Two flat straps link a rocker to the jaws of a clamp, so that both jaws move equally. Each strap end turns on one of these journals.

1. Strap: laser-cut plate, nominally 12 mm thick with the usual plate tolerance, and a reamed 14 mm eye.
2. The rocker and the jaws are 12 mm plates with an M8 thread where each journal stands.
3. Force along the strap: up to 1.65 kN at full air pressure. At the rocker the strap turns through roughly 35° each way, at every grip.
4. The strap must stay on and turn freely, however tightly the joint is screwed.
5. All four places take the same piece; 240 a year.

An M8 screw clamped straight on to the strap would either pinch it or work loose. The journal separates the two jobs: the screw clamps the journal hard against the plate, and the strap turns on the outside.

Its barrel is 13.3 mm long, 1.3 mm more than the strap's nominal thickness. The plate's tolerance asks for that: 12 mm plate may be 0.9 mm over (EN 10029, class A), and paint on both faces adds some 0.15 mm. Such a strap is 13.05 mm thick and keeps 0.25 mm of play; a barrel of 12.8 mm would be 0.25 mm too short for it, and the screw would pinch it. An M8 x 25 screw reaches 9.2 mm into the plate. A head 20 mm across and 2.5 mm thick keeps the strap on. The barrel is 13.92 mm in the 14 mm eye, free but without much lost motion between the jaws.

Pressure in the eye is 1,650 / (13.9 × 12) = 10 MPa, low for a slow joint. An 8.5 mm hole for the screw leaves a wall of 2.7 mm. In 42CrMo4 that wall stands the screw's clamping and wears slowly. It is turned from bar and parted off.

The model, in CadQuery:

```python
"""Strap journal."""

import cadquery as cq

MEDIUM = 12
SLIP = 0.04  # off a pin that slides into a bored hole
LEAD_IN = 0.5  # chamfers of bored holes
STRAP_EYE = 14
JOURNAL_LONG = MEDIUM + 1.3  # longer than a strap whose plate is 0.9 mm over, with its paint
JOURNAL_HEAD = 2.5

eye = STRAP_EYE
screw = 8

head = (
    cq.Workplane("XY", origin=(0, 0, JOURNAL_LONG))
    .circle((eye + 6) / 2)
    .extrude(JOURNAL_HEAD)
    .edges("%CIRCLE")
    .chamfer(LEAD_IN)
)

result = (
    cq.Workplane("XY")
    .circle(eye / 2 - SLIP)
    .extrude(JOURNAL_LONG)
    .faces("<Z")
    .edges()
    .chamfer(LEAD_IN)
    .union(head)
    .faces("<Z")
    .workplane(origin=(0, 0, 0))
    .hole(screw + 0.5)
)
```
